Keep the smell of a waste bin from rising past a slowly turning drum: that is the job of this seal, which surrounds the port under the drum. From the drum's axis at mid-length, the drum's outside radius is 205 mm, falling to 202.5 mm at 105 mm along and 198.5 mm at 145 mm. A fixed bowl lies 3 mm outside it. The bowl has a groove 4.5 mm deep round the port. At a level 217.5 mm below the axis, the groove's inner wall would measure 236 mm along the axis by 276 mm across, with 9 mm corners, and the groove would be 2.2 mm wide. Both walls lean 0.55°, so that it widens upward. Litter and liquid spilt into the bowl must still drain into the port. The drum turns both ways at 8.7° a second on a small motor, so drag must be low. The owner pulls the seal out to wash it. 40,000 a year.

The seal must follow a curved drum with little drag, stand ammonia and washing, and stay put without glue. Silicone, pressed in a mould as one closed loop, does this.

The foot follows the groove but is 0.25 mm wider on each side, so it is squeezed by about a seventh and holds itself. Its top stays 1 mm below the bowl's face, out of the way of spilt litter.

From the middle of the foot rises a lip only 0.6 mm thick. It reaches 0.3 mm into the drum's outline, so it wipes a drum that runs true. Its free height of 4 to 6 mm lets it bend either way as the drum reverses.

A complete lip would dam the bowl. It is therefore interrupted for 10 mm at the middle of each of its four sides, where the bowl is lowest along that side. Those four gaps leak a little air, which is the price of drainage.

Gaps in the two sides across the axis alone would leak about half as much, but drain only the bowl's ends. Along the other two sides the bowl is nearly 4 mm lower at the middle than at the corners, so litter and liquid spilt at the front and rear would stay behind the lip. What drains at the front lands on the scent holder's shelf in the port, and has to be wiped off when the seal is out for washing.

CAD program (CadQuery, mm):

```python
"""Odour ring. Its foot is squeezed by a seventh in the groove; a thin lip wipes the drum.
The origin lies 340 below the drum's axis at mid-length; x runs along the axis and z up."""

import math
import cadquery as cq

WALL = 3  # between port and groove
DRAFT = 0.7
AXIS_Z = 340
DRUM_R, DRUM_END = 205, 209
DRUM_OUTLINE = [(0, DRUM_R), (55, 204), (105, 202.5), (145, 198.5), (170, 192.5), (187, 184.5), (198, 173), (203, 158), (206.3, 135), (208.3, 100), (DRUM_END, 55)]
RIM_Z = 254
GAP = 3
PORT, PORT_R = (230, 270), 6
CEILING_Z = 121.5
DECK_Z = CEILING_Z + WALL
GROOVE_W, GROOVE_DEPTH, RING_GRIP, RING_LIP, DRAIN_W = 2.2, 4.5, 0.25, 0.6, 10  # odour ring


def sin(degrees):
    return math.sin(math.radians(degrees))


def cos(degrees):
    return math.cos(math.radians(degrees))


def tan(degrees):
    return math.tan(math.radians(degrees))


def polar(radius, angle):
    return radius * cos(angle), radius * sin(angle)


def pad(w, h, z0, z1, r=0, draft=DRAFT):
    """A rib or pocket, w by h with corners r at z0, that widens by draft a side on its way to z1."""
    base = cq.Workplane("XY", origin=(0, 0, z0))
    if r:
        outline = cq.Sketch().rect(w, h).vertices().fillet(r)
        return base.placeSketch(outline).extrude(z1 - z0, taper=-draft)
    grow = 2 * (z1 - z0) * tan(draft)
    return base.rect(w, h).workplane(offset=z1 - z0).rect(w + grow, h + grow).loft(ruled=True)


def offset_outline(points, inset, last_way):
    """Points and end directions of a curve of the drum, moved inward by inset."""
    ways = [polar(1, -1), last_way]
    curve = cq.Edge.makeSpline([cq.Vector(*p) for p in points], [cq.Vector(*w) for w in ways])
    spots = [(curve.positionAt(k / 28), curve.tangentAt(k / 28)) for k in range(29)]
    moved = [(p.x + inset * t.y, p.y - inset * t.x) for p, t in spots]
    return [(0, DRUM_R - inset), *moved[1:]], ways


def drum_body(inset):
    """The drum as one solid, smaller all round by inset."""
    right, right_ways = offset_outline(DRUM_OUTLINE, inset, (0, -1))
    left = [(-x, r) for x, r in reversed(right)]
    left_ways = [(x, -r) for x, r in reversed(right_ways)]
    return (
        cq.Workplane("XZ", origin=(0, 0, AXIS_Z))
        .moveTo(left[0][0], 0)
        .lineTo(*left[0])
        .spline(left[1:], tangents=left_ways, includeCurrent=True)
        .spline(right[1:], tangents=right_ways, includeCurrent=True)
        .lineTo(right[-1][0], 0)
        .close()
        .revolve(360, (0, 0, 0), (1, 0, 0))
    )


def round_port(offset, draft):
    """The port's outline, larger by offset; its wall leans out by draft as it rises, or in."""
    return pad(PORT[0] + 2 * offset, PORT[1] + 2 * offset, DECK_Z - 2, RIM_Z - 40, PORT_R + offset, draft)


def ring_groove(wider=0):
    """The odour ring's groove, just outside the wall round the port"""
    return (
        round_port(WALL + GROOVE_W + wider, 0.55)
        .intersect(drum_body(-GAP - GROOVE_DEPTH))
        .cut(round_port(WALL - wider, -0.55))
    )


foot = ring_groove(RING_GRIP).cut(drum_body(-GAP - 1))

lip = (
    round_port(WALL + (GROOVE_W + RING_LIP) / 2, 0)
    .cut(round_port(WALL + (GROOVE_W - RING_LIP) / 2, 0))
    .intersect(drum_body(-GAP - 2))
    .cut(drum_body(0.3))
    .cut(pad(2 * DRUM_END, DRAIN_W, DECK_Z, RIM_Z))  # gaps in the two sides across the axis drain the bowl's ends into the port
    .cut(pad(DRAIN_W, 2 * DRUM_END, DECK_Z, RIM_Z, draft=0))  # gaps in the two sides along the axis drain its front and rear
)

result = foot.union(lip)
```
